Cover for a toy's drive unit, lowered over the finished works; 50,000 a year. Datum: output axis; z from the bottom grid plane; mm.

- Room: x -12 to 60, y ±12, z 0 to 24; behind x = 52, only above z = 8.
- Output hub turns in it: 7.0 diameter at z 14.8, 6.8 at 23.5.
- Snap pins, 4.8, enter from above at (-8, 0) and (0, ±8): collar recess 6.2 x 0.8, tips at z 16.15, 5.2 lips catching at 16.9. Push 17 N, pull 20 N.
- A 1.5 steel pin at (7.5, -3.8) ends at z 19 and needs support.
- Tray top: z 16, y ±10.7, x -10.7 to 58.6. On it lies a cell 42 x 20 x 6 from x 10.3; allow 0.5 swelling.
- The floor piece, y ±10.85, also forms the +y wall behind x = 19 up to z 13. Openings on that seam clear a lever 4 x 1.5 at x 43, a 2.0 button at 28, a USB-C socket at 52.9 and a 6.0 snout, up to z 13.9, at 35.
- 2 mm screws from below: 8 long from z 13.9 at (-7.3, ±7.3) and (7.3, 7.3); 12 long from z 9.7 at (55.5, 0).

Because it drops over finished works, the body is one ABS shell open below, and one core can form its whole inside. Walls are 0.9 to 1.2 mm round the works and the roof is 1.2 mm. Outside, the draft runs both ways from a parting line at z = 9.1.

Everything that needs a precise place hangs from the roof as bosses down to the tray: the hub's bearing, three pin sockets, the steel pin's support and four screw bosses. The bearing bore tapers with the hub and keeps about 0.22 mm of play on the diameter. The sockets' bosses run 0.75 mm into the bearing's, which ties them to it, since pins are pushed and pulled there.

The sockets widen to 5.5 mm below z = 16.9, where the lips catch. Over the tray's edge the cell chamber's walls step in by 0.4 mm and hold the tray down. The chamber is 6.7 mm high, so the cell can swell by 0.7 mm. Screw bosses are 4.2 mm with 1.6 mm pilots, for about two diameters of full thread.

The part in FreeCAD (millimetres):

```python
"""Block body. A shell that is lowered over the finished works."""

import math
import FreeCAD as App
import Part
from FreeCAD import Vector

PITCH = 8
HOLE = 4.85  # pin hole at its waist; the draft opens it to 4.9
CBORE, CBORE_DEEP = 6.2, 0.8  # its counterbore, in the top face only
BEAM_T = 7.8
DRAFT = 0.55
EDGE = 0.2  # rounding of the roof's outer edges
LEAD_IN = 0.3
FRONT, STEP_X, REAR, HALF = -11.95, 51.95, 59.95, 11.95
BOTTOM, STEP_Z, TOP = 0.1, 8.1, 23.9
WALL, PLATE, CORNER = 1.0, 1.1, 0.8
STEP_R, HEEL_R = 1.5, 1.0  # the step's inner and outer corner
PARTING_Z = STEP_Z + HEEL_R  # the body's widest line
FIT = 0.1  # between mouldings that lie one in the other
TRAY_TOP = TOP - BEAM_T - FIT  # the tray is the floor of the pin sockets and of the cell chamber
TRAY_Z = TRAY_TOP - WALL
ROOF_Z = TOP - 1.2
LEDGE = 0.4  # of the cell chamber's walls, over the tray's edge
SOCKETS = [(-PITCH, 0), (0, -PITCH), (0, PITCH)]  # pin holes round the output
SOCKET_BOSS, SOCKET_Z, LIP_ROOM = 7.5, TOP - BEAM_T + CBORE_DEEP, 5.5  # a pin's lips catch at SOCKET_Z
SOCKET_WAIST = TOP - BEAM_T / 2
HUB_BORE = 7.2
HUB_BOSS = 10
MODULE = 0.4
PINION_TEETH = 11
WHEEL_TEETH = 31
CENTRES, TRAIN_ANGLE = MODULE * (PINION_TEETH + WHEEL_TEETH) / 2, -27
LAY = (CENTRES * math.cos(math.radians(TRAIN_ANGLE)), CENTRES * math.sin(math.radians(TRAIN_ANGLE)))  # the rear gear pin
GEAR_BORE = 1.6
PIN_BOSS = 3.4
PIN_FOOT = 1.0
REAR_PIN_L = 18
END_FLOAT = 0.2
CELL_X = 10.3
SCREW_L, REAR_SCREW_L, TIP_ROOM = 8, 12, 0.6
PILOT = 1.6
HEAD_DEEP = 1.6
SCREW_BOSS = 4.2
TOWERS = [(-7.3, -7.3), (-7.3, 7.3), (7.3, 7.3)]
REAR_SCREW, REAR_SCREW_Z = (55.5, 0), STEP_Z + HEAD_DEEP
BOARD_Z, BOARD_T = 10.6, 0.8
BOARD_TOP = BOARD_Z + BOARD_T
BOARD_HALF = 10.5
POWER_AT = (43, 8.7)
MODE_AT = (28, 9.1)
LEVER_W = 2
LEVER_H = 1.5
LEVER_TRAVEL = 2
LEVER_Z = 1.75
STEM = 2
STEM_Z = 1.65
PANEL_X, PANEL_Y, SEAM_Z = 19, 10.65, BOARD_TOP + STEM_Z  # the floor piece forms the +y wall from here back, up to the controls' axes
USB_AT = (52.9, 8.3)
USB_W, USB_H = 8.94, 3.16  # USB Type-C receptacle
EYE_X = 35
HOOD_Z = 6.3
SNOUT_W, SNOUT_TOP = 6, 13.9


def oblong(x0, x1, half, z, corner=0):
    """A rectangle from x0 to x1, centred on y, at height z."""
    if not corner:
        return Part.makePolygon([
            Vector(x0, -half, z), Vector(x1, -half, z), Vector(x1, half, z), Vector(x0, half, z), Vector(x0, -half, z),
        ])
    left, right, side = x0 + corner, x1 - corner, half - corner
    centres = [(right, side), (left, side), (left, -side), (right, -side)]
    arcs = [
        Part.makeCircle(corner, Vector(x, y, z), Vector(0, 0, 1), 90 * i, 90 * i + 90)
        for i, (x, y) in enumerate(centres)
    ]
    edges = []
    for arc, following in zip(arcs, arcs[1:] + arcs[:1]):
        edges.append(arc)
        edges.append(Part.makeLine(arc.valueAt(arc.LastParameter), following.valueAt(following.FirstParameter)))
    return Part.Wire(edges)


def drafted(x0, x1, half, z, height, corner=0, taper=DRAFT):
    """A block on an oblong at height z; it narrows away from there by the taper."""
    inset = abs(height) * math.tan(math.radians(taper))
    start = oblong(x0, x1, half, z, corner)
    end = oblong(x0 + inset, x1 - inset, half - inset, z + height, corner - inset if corner else 0)
    return Part.makeLoft([start, end], True, True)


def discs(places, d, z, height, taper=DRAFT):
    """Drafted discs from height z, for bosses and their holes."""
    end = d / 2 - abs(height) * math.tan(math.radians(taper))
    way = Vector(0, 0, 1 if height > 0 else -1)
    return [Part.makeCone(d / 2, end, abs(height), Vector(x, y, z), way) for x, y in places]


def mouth(places, d, z):
    """Cones that give holes their lead-in at height z."""
    return discs(places, d + 2 * LEAD_IN, z, 1.5 * LEAD_IN, taper=45)


def step_block():
    """What the step takes from the block's rear."""
    lean = math.tan(math.radians(DRAFT))
    outline = [
        (STEP_X - STEP_Z * lean, 0), (REAR + 2, 0), (REAR + 2, TOP),
        (REAR + FIT, TOP), (REAR + FIT, STEP_Z), (STEP_X, STEP_Z),
    ]
    points = [Vector(x, -HALF - 1, z) for x, z in outline]
    step = Part.Face(Part.makePolygon(points + points[:1])).extrude(Vector(0, 2 * (HALF + 1), 0))
    for x, radius in ((STEP_X, STEP_R), (REAR + FIT, HEEL_R)):
        corner = [e for e in step.Edges if e.CenterOfMass.distanceToPoint(Vector(x, 0, STEP_Z)) < 0.01]
        step = step.makeFillet(radius, corner)
    return step


def control_openings():
    """For the power lever, the mode button, the charging socket and the sensor's snout. The seam runs through them all."""
    deep = 3 * WALL
    w, h = LEVER_W + LEVER_TRAVEL + 0.6, LEVER_H + 0.6
    power = Part.makeBox(w, deep, h, Vector(POWER_AT[0] - w / 2, BOARD_HALF, BOARD_TOP + LEVER_Z - h / 2))
    power = power.makeFillet(0.4, [e for e in power.Edges if abs(e.CenterOfMass.y - BOARD_HALF - deep / 2) < 0.01])

    mode = Part.makeCylinder(STEM / 2 + 0.3, deep, Vector(MODE_AT[0], BOARD_HALF, SEAM_Z), Vector(0, 1, 0))

    r = (USB_H + 0.5) / 2
    reach = (USB_W + 0.4) / 2
    centre = Vector(USB_AT[0], BOARD_HALF, SEAM_Z)
    a = centre + Vector(r - reach, 0, r)
    b = centre + Vector(reach - r, 0, r)
    c = centre + Vector(reach - r, 0, -r)
    d = centre + Vector(r - reach, 0, -r)
    slot = Part.Wire([
        Part.makeLine(a, b),
        Part.Arc(b, centre + Vector(reach, 0, 0), c).toShape(),
        Part.makeLine(c, d),
        Part.Arc(d, centre - Vector(reach, 0, 0), a).toShape(),
    ])
    usb = Part.Face(slot).extrude(Vector(0, deep, 0))

    half_w = (SNOUT_W + 3 * FIT) / 2
    snout = [
        drafted(EYE_X - half_w, EYE_X + half_w, deep / 2, SEAM_Z, end - SEAM_Z).translated(Vector(0, HALF, 0))
        for end in (SNOUT_TOP + FIT, HOOD_Z)
    ]
    return [power, mode, usb] + snout


def panel_notch():
    """What the body's +y wall leaves to the floor piece."""
    half = 3 * WALL / 2
    notch = drafted(PANEL_X, REAR - PLATE, half, SEAM_Z + FIT / 2, -SEAM_Z - FIT, taper=-DRAFT)
    notch = notch.translated(Vector(0, PANEL_Y + half, 0))
    return notch.fuse(control_openings())


inner, lean = HALF - WALL, math.tan(math.radians(DRAFT))
body = drafted(FRONT, REAR, HALF, PARTING_Z, TOP - PARTING_Z, CORNER)
body = body.makeFillet(EDGE, [e for e in body.Edges if e.CenterOfMass.z > TOP - 0.01])
body = body.fuse(drafted(FRONT, REAR, HALF, PARTING_Z, BOTTOM - PARTING_Z, CORNER))
body = body.cut(step_block())

# room for the works, open below; over the tray, the bosses' room and the narrower cell chamber
body = body.cut(drafted(FRONT + WALL, REAR - PLATE, inner, BOTTOM, TRAY_TOP - BOTTOM, 0.3))
drawn_in = (TRAY_TOP - BOTTOM) * lean
body = body.cut(drafted(FRONT + WALL + drawn_in, CELL_X + 1, inner - drawn_in, TRAY_TOP, ROOF_Z - TRAY_TOP, 0.3 - drawn_in))
body = body.cut(drafted(CELL_X, REAR - PLATE - drawn_in - LEDGE, inner - drawn_in - LEDGE, TRAY_TOP, ROOF_Z - TRAY_TOP, 0.3))
body = body.cut(panel_notch())

# bosses from the roof down to the tray: output bearing, pin sockets, gear pin, screws
bosses = []
for places, d in (([(0, 0)], HUB_BOSS), (SOCKETS, SOCKET_BOSS), ([LAY], PIN_BOSS), (TOWERS + [REAR_SCREW], SCREW_BOSS)):
    bosses += discs(places, d, TRAY_TOP, ROOF_Z - TRAY_TOP, taper=-DRAFT)
bosses.append(drafted(REAR_SCREW[0], REAR - PLATE, 3 / 2, TRAY_TOP, ROOF_Z - TRAY_TOP, taper=-DRAFT))
body = body.fuse(bosses).removeSplitter()

# holes
for way in (-1, 1):
    body = body.cut(discs(SOCKETS, HOLE, SOCKET_WAIST, way * BEAM_T / 2, taper=-DRAFT))
body = body.cut(discs(SOCKETS, CBORE, TOP - CBORE_DEEP, CBORE_DEEP, taper=-DRAFT))
body = body.cut(discs(SOCKETS, LIP_ROOM, TRAY_TOP, SOCKET_Z - TRAY_TOP))
body = body.cut(discs([(0, 0)], HUB_BORE, TRAY_TOP, TOP - TRAY_TOP))
body = body.cut(discs([LAY], GEAR_BORE, TRAY_TOP, PIN_FOOT + REAR_PIN_L + END_FLOAT - TRAY_TOP))
body = body.cut(mouth([LAY], GEAR_BORE, TRAY_TOP))
for places, tip in ((TOWERS, TRAY_Z - PLATE + SCREW_L), ([REAR_SCREW], REAR_SCREW_Z + REAR_SCREW_L)):
    body = body.cut(discs(places, PILOT, TRAY_TOP, tip + TIP_ROOM - TRAY_TOP))

result = body.removeSplitter()
Part.show(result)
```
